Everything in a 4.4 kg bench heater stands on this base, needed 3,000 times a year. From the middle of the case's front edge, on the base's upper face, a hot well stands on posts held by 4 mm shoulder screws at x ±70, y 133 and 213, which move 0.2 mm outward from (0, 173) as it heats, and a 120 × 82 mm plate under it must come out from below, where a bottom cover is held by M3 screws at x ±40, y 126 and 220; case screws (M3) pass at x ±81, y 22, 40, 99 and 255, and a power board has screws at x ±63, y 244 and 276. At the rear, in a plane at y 287 and within 144 mm of width, it holds an inlet (27.4 × 31.4 mm at x −38, height 44), a switch (13 × 19.4 at −10, 44), a USB socket (13.5 × 12.5 at 31, 15.1), a 9 mm jack (49, 12.6), three M4 earth studs (at 10, 54; 10, 36; and 30, 64) and a rear cover's M3 screws (±65, heights 26 and 64), and takes 50 N when the cord is pushed in.

One sheet with one bend gives both the floor and the connector wall, so their positions depend on a single fold. I take 2 mm galvanised steel, laser-cut: it needs no paint, and earth terminals find bare metal.

The back is 142 mm wide and rises 71 mm above the floor. A 50 N push at the inlet, 44 mm up, bends its foot with 2,200 N mm; over 142 × 2² / 6 = 95 mm³ that is 23 MPa. The wider floor ends 1.5 mm short of the bend, so the fold does not tear its corners.

The well's screws run in slots 5.4 × 4.2 mm that point at its centre. They leave 0.7 mm each way for growth and only 0.1 mm a side across it. A 122 × 84 mm hatch passes the plate. Standoffs, studs and nuts are clinched into round holes. Thirteen slots in the floor and five in the back let air through.

The part in CadQuery (millimetres):

```python
"""Chassis. z counts from the bench, so the floor's upper face, the brief's zero for heights, is at z = 10."""

from math import atan2, degrees
import cadquery as cq

FLOOR = 10
SHELL_REAR = 287
RELIEF = 1.5
SCREW_X = 81
CASE_SCREWS = [(x, y) for x in (-SCREW_X, SCREW_X) for y in (40, 99, 255)]
M3_CLEAR = 3.4
CLINCH_HOLE = 4.2
STUD_D = 4
EAR_Y = 22
BEZEL_SCREWS = [(x, EAR_Y) for x in (-SCREW_X, SCREW_X)]
CAP_SCREWS = [(x, z) for x in (-65, 65) for z in (36, 74)]
PCB = 1.6
WELL_Y = 173
POSTS = [(x, y) for x in (-70, 70) for y in (-40, 40)]
POST_SLOT = (5.4, 4.2)
CHASSIS_W, CHASSIS_FRONT, BACK_W, BACK_TOP = 186, 12, 142, 81
CHASSIS_T = 2
CHASSIS_Z = FLOOR - CHASSIS_T
HATCH = (122, 84)
COVER_SCREWS = [(x, y) for x in (-40, 40) for y in (-47, 47)]
SLOT, SLOT_PITCH = (20, 3), 7
FLOOR_SLOTS = [(SLOT_PITCH * i, 80) for i in range(-6, 7)]
BACK_SLOTS = [(26 + SLOT_PITCH * i, 56) for i in range(5)]
POWER_Y = 260
STANDOFF_H = 10
POWER_SCREWS = [(x, y) for x in (-63, 63) for y in (-16, 16)]
POWER_Z = CHASSIS_Z + STANDOFF_H
INLET, INLET_HOLE = (-38, 54), (27.4, 31.4)  # x, z; IEC C14 with fuse drawer
ROCKER = (-10, 54)
ROCKER_HOLE = (13, 19.4)
EARTH_STUDS = [(10, 64), (10, 46), (30, 74)]  # supply earth, then the bonds to shell and well
USB, USB_HOLE = (31, POWER_Z + PCB + 5.5), (13.5, 12.5)  # USB type B
JACK, JACK_HOLE = (49, POWER_Z + PCB + 3), 9  # 3.5 mm probe socket


def across(y):
    """The upright plane at y, facing the front."""
    return cq.Workplane("XZ", origin=(0, y, 0))


def bent_angle(corner, along, up, thick, radius):
    """Side view of sheet that runs by 'along' from its outer corner, and stands 'up' there."""
    y, z = corner
    side = 1 if along > 0 else -1
    t, bend = side * thick, radius + thick
    return (
        cq.Workplane("YZ")
        .moveTo(y + along, z)
        .lineTo(y + side * bend, z)
        .tangentArcPoint((y, z + bend), relative=False)
        .lineTo(y, z + up)
        .lineTo(y + t, z + up)
        .lineTo(y + t, z + bend)
        .tangentArcPoint((y + side * bend, z + thick), relative=False)
        .lineTo(y + along, z + thick)
        .close()
    )


def chassis_back_holes():
    return (
        across(SHELL_REAR)
        .pushPoints([INLET]).rect(*INLET_HOLE)
        .pushPoints([ROCKER]).rect(*ROCKER_HOLE)
        .pushPoints([USB]).rect(*USB_HOLE)
        .pushPoints([JACK]).circle(JACK_HOLE / 2)
        .pushPoints(EARTH_STUDS).circle(STUD_D / 2)
        .pushPoints(CAP_SCREWS).circle(CLINCH_HOLE / 2)
        .pushPoints(BACK_SLOTS).slot2D(*SLOT, 90)
        .extrude(CHASSIS_T)
    )


def chassis_floor_holes():
    holes = (
        cq.Workplane("XY", origin=(0, 0, CHASSIS_Z))
        .pushPoints(CASE_SCREWS + BEZEL_SCREWS).circle(M3_CLEAR / 2)
        .pushPoints(FLOOR_SLOTS).slot2D(*SLOT, 90)
        .pushPoints([(x, POWER_Y + y) for x, y in POWER_SCREWS]).circle(CLINCH_HOLE / 2)
        .pushPoints([(x, WELL_Y + y) for x, y in COVER_SCREWS]).circle(CLINCH_HOLE / 2)
    )
    for x, y in POSTS:
        holes = holes.pushPoints([(x, WELL_Y + y)]).slot2D(*POST_SLOT, degrees(atan2(y, x)))
    return holes.extrude(CHASSIS_T)


def make_chassis():
    floor_rear = SHELL_REAR - 2 * CHASSIS_T - RELIEF
    floor = (
        cq.Workplane("XY", origin=(0, CHASSIS_FRONT, CHASSIS_Z))
        .box(CHASSIS_W, floor_rear - CHASSIS_FRONT, CHASSIS_T, centered=(True, False, False))
        .edges("|Z").fillet(3)
    )
    back = bent_angle(
        (SHELL_REAR, CHASSIS_Z), floor_rear - SHELL_REAR, BACK_TOP - CHASSIS_Z, CHASSIS_T, CHASSIS_T
    ).extrude(BACK_W / 2, both=True)
    hatch = (
        cq.Workplane("XY", origin=(0, WELL_Y, CHASSIS_Z))
        .rect(*HATCH).extrude(CHASSIS_T)
        .edges("|Z").fillet(3)
    )
    return floor.union(back).cut(hatch).cut(chassis_floor_holes()).cut(chassis_back_holes())


result = make_chassis()
```
